- Holds the charging contacts, docking sensors and two switches in the rear door of a mobile robot.
- Datums: floor and the robot's vertical axis.
- Two contacts on the centre line, 140 and 165 mm high: M6 studs with heads 18 mm across and 3 mm thick, whose outer faces lie 264 mm from the axis.
- Two infrared sensors, 10 mm in diameter, side by side and facing rearward.
- Two push switches for 19 mm holes, with 18 mm of thread; their nuts are 22 mm across flats and 2.5 mm high.
- Door: ABS, 3 mm. Its inner face curves at about 260 mm radius at 190 mm height and 255 mm at 240 mm.
- The opening behind it is 140 mm wide, from 116 to 254 mm high.
- Loads: spring pins, and a 100 N thumb on a switch.
- 150 a year; live contacts at 29.2 V.

Live studs need an insulating carrier, and its edge has to follow a door that curves two ways. Printed in ABS, that curve costs nothing, and at 150 a year no mould has to be paid for. ABS also bonds well to the ABS door.

The body is 72 x 110 mm and 13 mm thick, with a flat outer face 261 mm from the axis, so the 3 mm contact heads end at 264 mm. A lip, 6 mm wide all round, follows the door's inner face and is glued to it from inside. A thumb's push pulls on this joint: 100 N over about 2,000 mm² averages 0.05 MPa.

At the switches the block keeps its full 13 mm, so that the nuts lie on the back, where a deep socket reaches them. Rooms 28 mm across would clear the nuts' corners at 25.4 mm, but a 22 mm socket, about 30 mm across, doesn't go into them. The switches don't need them either: 13 mm of block and a 2.5 mm nut take 15.5 mm of the 18 mm thread. Under 100 N the shear stress round a 19.3 mm hole is 100 / (π x 19.3 x 13) = 0.13 MPa.

It is printed on its back. Without rooms for the nuts it needs no supports.

The model, in build123d:

```python
"""Charging block. Its lip is bonded inside the rear door.
The block's z = 0 is its flat outer face, 261 from the robot's axis, and z points rearward; y is the height above the floor."""

from functools import cache
from build123d import *

CLEAR = {1.6: 1.8, 2: 2.4, 2.5: 2.9, 3: 3.4, 4: 4.5, 5: 5.5, 6: 6.6, 8: 9, 10: 11}  # ISO 273 medium
SIDES = (-1, 1)
BASE_R, BASE_Z = 262, 85  # radius and height of the foot of the body's side
HIP = (259, 252, 320)  # radius, height and blend of each corner of the outline
WAIST = (176.5, 436, 190)
TORSO_R = 170
CHEST = (TORSO_R, 560, 1500)
PAN_Z = 54
TOP_Z = 979
DOOR_CORNER = 10
DOCK_Y, DOCK_Z, DOCK_W, DOCK_H, DOCK_T, DOCK_LIP = 261, 180, 72, 110, 13, 6  # charging block: distance from the axis, height of its middle, width, height, thickness and lip
CONTACT_Z = (140, 165)
BEACON_X, BEACON_Z, BEACON_D = 22, 192, 10  # left and right docking sensor
SWITCH_X, SWITCH_Z, SWITCH_D = 17, 215, 19  # main switch and brake release
HEAD_Z = 1090
UP = (Align.CENTER, Align.CENTER, Align.MIN)
TO_REAR = Rot(0, 0, 180) * Plane.XZ.location


def lift(z):
    return Pos(0, 0, z)


def pair(dx, z=0):
    return [Pos(s * dx / 2, 0, z) for s in SIDES]


def on(frames, places):
    """Each of the places in each of the frames."""
    return [f * p for f in (frames if isinstance(frames, list) else [frames]) for p in (places if isinstance(places, list) else [places])]


DOCK = Pos(0, DOCK_Y, 0) * TO_REAR
BEACONS, SWITCHES = on(Pos(0, BEACON_Z), pair(2 * BEACON_X)), on(Pos(0, SWITCH_Z), pair(2 * SWITCH_X))


def holes(places, d, depth=None):
    with Locations(*places):
        Hole(d / 2, depth)


def blend(sketch, corners, among=None):
    """Rounds the corners (x, y, radius) of the sketch in work."""
    for x, y, r in corners:
        fillet((among or sketch.vertices()).sort_by_distance((x, y, 0))[0], r)


@cache
def outline(inset=0.0, low=PAN_Z, high=TOP_Z, shoulder=0):
    """Half the body's section between two heights, that far inside its outer face."""
    line = [(BASE_R + 1, BASE_Z - (HIP[1] - BASE_Z) / (BASE_R - HIP[0])), HIP[:2], WAIST[:2], CHEST[:2], (TORSO_R, HEAD_Z)]
    with BuildSketch() as whole:
        Polygon(*line, *[(-r, z) for r, z in reversed(line)], align=None)
        blend(whole, [HIP, WAIST, CHEST])
        if inset:
            offset(amount=-inset, kind=Kind.INTERSECTION)
    hip = whole.edges().filter_by(GeomType.CIRCLE).sort_by(Axis.Y)[0]
    with BuildSketch() as half:
        with BuildLine():
            add(whole.edges() - [hip])
            Spline(*[hip @ (k / 6) for k in range(7)], tangents=(hip % 0, hip % 1))
        make_face()
        with Locations((0, low)):
            Rectangle(2 * BASE_R, high - low, align=Align.MIN, mode=Mode.INTERSECT)
        if shoulder:
            blend(half, [(BASE_R, high, shoulder)], half.vertices().group_by(Axis.Y)[-1])
    return half.sketch


def turned(section, mode=Mode.ADD):
    """Revolves a half section about z, with its seam at the back."""
    revolve(Plane.YZ * section, Axis.Z, mode=mode)


@cache
def skin(inset=0.0, low=PAN_Z, high=TOP_Z):
    """The whole body as one solid."""
    with BuildPart() as body:
        turned(outline(inset, low, high))
    return body.part


def between(low, high):
    with Locations(lift(low)):
        Box(4 * BASE_R, 4 * BASE_R, high - low, align=UP, mode=Mode.INTERSECT)


def dock_outline(margin):
    with BuildSketch() as shape:
        with Locations((0, DOCK_Z)):
            RectangleRounded(DOCK_W + 2 * margin, DOCK_H + 2 * margin, DOOR_CORNER + margin)
    return shape.sketch


with BuildPart() as block:
    extrude(dock_outline(DOCK_LIP), -DOCK_T)
    add(DOCK.inverse() * skin(), mode=Mode.INTERSECT)
    extrude(dock_outline(0), -DOCK_T)
    between(-DOCK_T, 0)
    holes([Pos(0, z) for z in CONTACT_Z], CLEAR[6])
    holes(BEACONS, BEACON_D + 0.2)
    holes(SWITCHES, SWITCH_D + 0.3)  # the nuts lie on the flat back, where a socket reaches them

result = block.part
```
